One screw a year is needed to clamp the swivel of a specimen yoke: it pulls up a pin, and must reach 3 kN from a 60 N hand. It turns on the flat top of a washer with a 13.5 mm bore, taken as z = 0; the pin's M12 thread starts at z = −8 mm and is usable down to −32 mm. The hand lever is a straight 12 mm bar that reaches 145 mm from the screw's axis and must turn all the way round, although an oil cylinder stands up to z = 22 mm from a radius of 130 mm outward.

A hand at 130 mm gives 60 × 0.13 = 7.8 N m, and on M12 about 7.8/(0.2 × 0.012) = 3.3 kN. The weakest section is the 9.2 mm thread relief under the head, at 3,300/66.5 = 50 MPa, which quenched and tempered 42CrMo4 carries easily. The screw is turned and nickel-plated.

A 27 mm shank engages the pin's thread over 19 mm and stays clear of its end.

A level lever would strike the cylinder. The cross hole therefore rises by 8° from a height of 11 mm at the axis. At a radius of 130 mm the lever's underside is then at 23 mm, just above the cylinder.

The head is 24 mm across and 22 mm high, which leaves 6 mm on each side of the 12 mm hole. An M5 set screw from the top holds the lever, so it can be taken out.

CAD program (build123d, mm):

```python
"""Swivel clamp screw."""

from build123d import *

PITCH = {3: 0.5, 4: 0.7, 5: 0.8, 6: 1, 8: 1.25, 10: 1.5, 12: 1.75, 16: 2}
LEAD_IN = 0.5
SWIVEL_SCREW = (24, 22, 27)
LEVER = (12, 145)
LEVER_RISE = 8
DOWN = (Align.CENTER, Align.CENTER, Align.MAX)


def facing(origin, z_dir, x_dir=None):
    """A place whose z points along z_dir: out of a hole, or from a screw's shank to its head."""
    return Plane(origin, x_dir=x_dir, z_dir=z_dir).location


def outline(points, base=0):
    """A turned outline from (diameter, height) corners; a third number chamfers that corner. Heights count from base."""
    plain, result = [Vector(p[0] / 2, p[1] - base) for p in points], []
    for k, corner in enumerate(plain):
        if len(points[k]) == 2:
            result.append(corner)
        else:
            result += [corner + (other - corner).normalized() * points[k][2] for other in (plain[k - 1], plain[(k + 1) % len(plain)])]
    return [(round(p.X, 4), round(p.Y, 4)) for p in result]


def half_section(points):
    with BuildSketch(Plane.XZ) as section:
        Polygon(*points, align=None)
    return section.sketch


def drilled(d, depth):
    Cylinder(d / 2, depth, align=DOWN, mode=Mode.SUBTRACT)


def groove_section(d, low, high):
    return half_section([(d / 2, low), (d, low), (d, high), (d / 2, high)])


def tommy_outline(thread, head, head_length, shank):
    """A clamp screw: the head stands on z = 0, the shank hangs below."""
    return outline([(0, -shank), (thread, -shank, 0.6 * PITCH[thread]), (thread, 0), (head, 0, LEAD_IN), (head, head_length, 1), (0, head_length)])


def tommy_relief(thread, plain=0):
    """plain: the length under the head that has no thread."""
    return thread - 1.6 * PITCH[thread], -plain - 2 * PITCH[thread], -plain


def tommy_screw(thread, sizes, hole, hole_z, plain=0, rise=0):
    with BuildPart() as screw:
        revolve(half_section(tommy_outline(thread, *sizes)), Axis.Z)
        revolve(groove_section(*tommy_relief(thread, plain)), Axis.Z, mode=Mode.SUBTRACT)
        with Locations(Pos(0, 0, hole_z) * Rot(0, -rise, 0) * facing((sizes[0], 0, 0), (1, 0, 0))):
            drilled(hole, 2 * sizes[0])
    return screw.part


LEVER_Z = 11

with BuildPart() as screw:
    add(tommy_screw(12, SWIVEL_SCREW, LEVER[0], LEVER_Z, rise=LEVER_RISE))
    with Locations((0, 0, SWIVEL_SCREW[1])):
        drilled(5, SWIVEL_SCREW[1] - LEVER_Z)

result = screw.part
```
